All of a robot's plugs meet at one face of its base, and this part closes that face round them. Give x from the centreline and height from the bench. The face is 71 mm wide or more and 73 mm high, with M2 threads at x = ±30.5, heights 9.5 and 68. Two 15 mm round sockets with flats 13.5 mm apart sit at (-16, 26) and (-16, 48), a 16 mm button at (14, 26) and a 6.35 mm antenna jack at (-16, 61.5); nuts hold these four. Two USB shells, 13.2 x 5.8 mm, at (2, 62.5) and (18.5, 62.5), and a network socket, 31 x 13.5 mm, at (10.25, 45.65), come through from a board fixed separately. It must bear daily plugging, in a workshop. 1,000 a year.

The sockets fix the hole pattern, which leaves the sheet, the play and the webs to choose. I take 2 mm 5052 aluminium, laser cut and painted blue: stiff enough for a hand on a plug, and cut without tooling.

The round sockets must not turn when their nuts are tightened, so their holes have flats too, 14 mm apart. Round holes get 0.5 mm of play for the cut and the paint. The USB and network openings get 0.75 mm, because those sockets stand on a board with its own tolerances.

The narrowest web between two openings, the antenna's and that of the socket below it, is 2.3 mm, still more than the sheet's thickness. The plate is 67 x 70 mm with 1 mm corners, so it stays inside the face and stands 1.5 mm off the bench. Its four corner holes lie 1.8 mm from the side edges, which is enough for M2 screws that only hold the panel down.

The part in CadQuery (millimetres):

```python
"""Panel."""

import cadquery as cq

CLEAR = {2: 2.4, 2.5: 2.9, 3: 3.4, 4: 4.5, 5: 5.5}  # clearance holes
COVER_Z = 2.4
PILLAR = 50
CONTROL_Z = COVER_Z + PILLAR
PANEL_W, PANEL_H, PANEL, PANEL_Z = 67, 70, 2, 1.5
PANEL_SCREWS = [(x, z) for x in (-30.5, 30.5) for z in (9.5, 68)]
POWER_AT, IO_AT, AERIAL_AT, BUTTON_AT = (-16, 26), (-16, 48), (-16, 61.5), (14, 26)
SOCKET_D, BUTTON_D, SMA_D = 15, 16, 6.35  # M15x1, M16x1 and 1/4-36 SMA panel threads
SOCKET_FLATS, CUT_PLAY = 13.5, 0.5  # flats keep the round sockets from turning; play of a laser-cut, painted hole
USB, USB_AT = (13.2, 5.8), ((2, 62.5), (18.5, 62.5))  # USB-A shells, with room for two plugs of 16 mm
LAN = (31, 13.5)  # pair of RJ45 sockets
LAN_AT = (10.25, CONTROL_Z - LAN[1] / 2)


def socket_cutter(play=0.0):
    flats = cq.Workplane("XY").rect(SOCKET_FLATS + play, 2 * SOCKET_D).extrude(PANEL)
    return cq.Workplane("XY").circle((SOCKET_D + play) / 2).extrude(PANEL).intersect(flats)


part = (
    cq.Workplane("XY")
    .moveTo(0, PANEL_Z + PANEL_H / 2)
    .rect(PANEL_W, PANEL_H)
    .extrude(PANEL)
    .edges("|Z")
    .fillet(1)
)
for places, d in ((PANEL_SCREWS, CLEAR[2]), ((BUTTON_AT,), BUTTON_D + CUT_PLAY), ((AERIAL_AT,), SMA_D + CUT_PLAY)):
    part = part.cut(cq.Workplane("XY").pushPoints(places).circle(d / 2).extrude(PANEL))
for x, y in (POWER_AT, IO_AT):
    part = part.cut(socket_cutter(CUT_PLAY).translate((x, y, 0)))
for places, (w, h) in ((USB_AT, USB), ((LAN_AT,), LAN)):
    part = part.cut(
        cq.Workplane("XY").pushPoints(places).rect(w + 1.5 * CUT_PLAY, h + 1.5 * CUT_PLAY).extrude(PANEL)
    )

result = part
```
